Four steel tie rods hold an air cylinder together. This part tightens the upper end of each.

Each rod ends in an M8 thread and passes through a 10 mm hole in the aluminium 6061 upper cap. Around it the cap has a flat-bottomed recess, 14 mm in diameter and 19 mm deep from the top face. The rod's end stands 10 mm above the recess floor. Nothing may stand above the cap, and a tool can only come from straight above.

Tightening torque is 10 N m, which pulls about 6.3 kN. Air at the 10 bar test pressure accounts for 700 N per rod. The cylinder is opened for new seals now and then. Quantity: 1,200 a year.

A spanner or socket can't get round a nut in a 14 mm recess, so the drive has to be inside. I use a sleeve nut, 13.5 mm in diameter and 19 mm long, flush with the cap.

Its top has a hexagon socket for an 8 mm key, 8.1 mm across flats and 6 mm deep. About 2.1 mm of wall remains at the corners. A pilot hole, 8.3 mm in diameter and 7.5 mm deep, gives the broach room for its chips.

Below that, 11.5 mm of M8 thread is left. The rod fills 10 mm of it, over seven full turns, and never reaches the key.

The end face bears on 52 mm² of aluminium, so 6.3 kN makes 120 MPa, under half of the alloy's yield. Free-cutting steel turns and taps cleanly at this quantity; zinc protects it.

The model, in build123d:

```python
"""Tie rod nut. Sleeve nut with a hexagon socket"""

from build123d import *

UP = (Align.CENTER, Align.CENTER, Align.MIN)
M8 = 8
TIE_NUT_D = 13.5
TIE_NUT_L = 19
SOCKET_FLATS, SOCKET_DEPTH, SOCKET_PILOT_D, SOCKET_PILOT_DEPTH = 8.1, 6, 8.3, 7.5  # for an 8 mm key


def hexagon(flats, z=0):
    with BuildSketch(Plane.XY.offset(z)) as outline:
        RegularPolygon(flats / 2, 6, major_radius=False)
    return outline.sketch


with BuildPart() as nut:
    Cylinder(TIE_NUT_D / 2, TIE_NUT_L, align=UP)
    chamfer(nut.edges().filter_by(GeomType.CIRCLE), 0.3)
    Hole(M8 / 2)
    with Locations((0, 0, TIE_NUT_L)):
        Hole(SOCKET_PILOT_D / 2, SOCKET_PILOT_DEPTH)
    extrude(hexagon(SOCKET_FLATS, TIE_NUT_L), -SOCKET_DEPTH, mode=Mode.SUBTRACT)

result = nut.part
```
